- Job: the floor of a desk pedestal. It joins the drawer case above to the plinth below. 120 a year.
- Datum: centre of its top face; x across, y front to rear.
- Above: two case sides, 19 mm thick, with outer faces at x = ±217, running from y = -338 to 338. They are set down after the plinth is complete.
- Below: base rails, 19 mm thick, with centrelines 18.5 mm inside the 434 x 676 outline. The long ones touch it over their middle 476 mm; feet carry the corners.
- All round: a decorative moulding, mitred at the corners, is glued to its edges and must stay tight.
- Load: about 1,900 N down through the two sides, with a person on the desk and a full file drawer.
- Heated rooms; wood moisture shifts by 4% over the year.

The glued moulding settles the material. Solid oak 434 mm wide would move about 6.5 mm over the year and open the mitres, so I use 19 mm veneered plywood, sawn to 434 x 676 and drilled in a jig.

The sides and base rails overlap by 10 mm in plan, so the load passes almost straight down: even without the feet, 1,900 N over 2 x 476 x 10 mm is 0.2 MPa.

Four screws go down into the long base rails at x = ±198.5, y = ±150. The case sides partly cover their heads, so the 4.5 mm holes are countersunk.

Four 8 mm dowel holes at x = ±207.5, y = ±220 place the sides on their middle planes. They are 13 mm deep and leave 6 mm of plywood below.

The model, in OpenSCAD:

```openscad
// Pedestal bottom.

$fn = 96;

T = 19;  // 3/4 in: frames, tops and thick plywood
DOWEL_D = 8;
DOWEL_IN = 12;
CLEAR = 4.5;
CSK_D = 8;
HANDS = [-1, 1];
FRONT = -333;
BACK = 343;
OUTER = 738;
KNEE = 304;
DEPTH = BACK - FRONT;
PED_W = OUTER - KNEE;
SET_BACK = 9;
PLINTH_SCREWS = [for (s = HANDS, y = [-150, 150]) [s * (PED_W / 2 - SET_BACK - T / 2), y]];
CASE_DOWELS = [-220, 220];
eps = 0.01;

// Screw hole through the board, with a 90 degree countersink at z = 0
module screw_hole() {
    translate([0, 0, -T - eps])
        cylinder(h = T + 2 * eps, d = CLEAR);
    translate([0, 0, -CSK_D / 2])
        cylinder(h = CSK_D / 2 + eps, r1 = 0, r2 = CSK_D / 2 + eps);
}

module dowel_hole() {
    translate([0, 0, -(DOWEL_IN + 1)])
        cylinder(h = DOWEL_IN + 1 + eps, d = DOWEL_D);
}

difference() {
    translate([-PED_W / 2, -DEPTH / 2, -T])
        cube([PED_W, DEPTH, T]);

    for (p = PLINTH_SCREWS)
        translate(p) screw_hole();

    for (s = HANDS, y = CASE_DOWELS)
        translate([s * (PED_W - T) / 2, y]) dowel_hole();
}
```
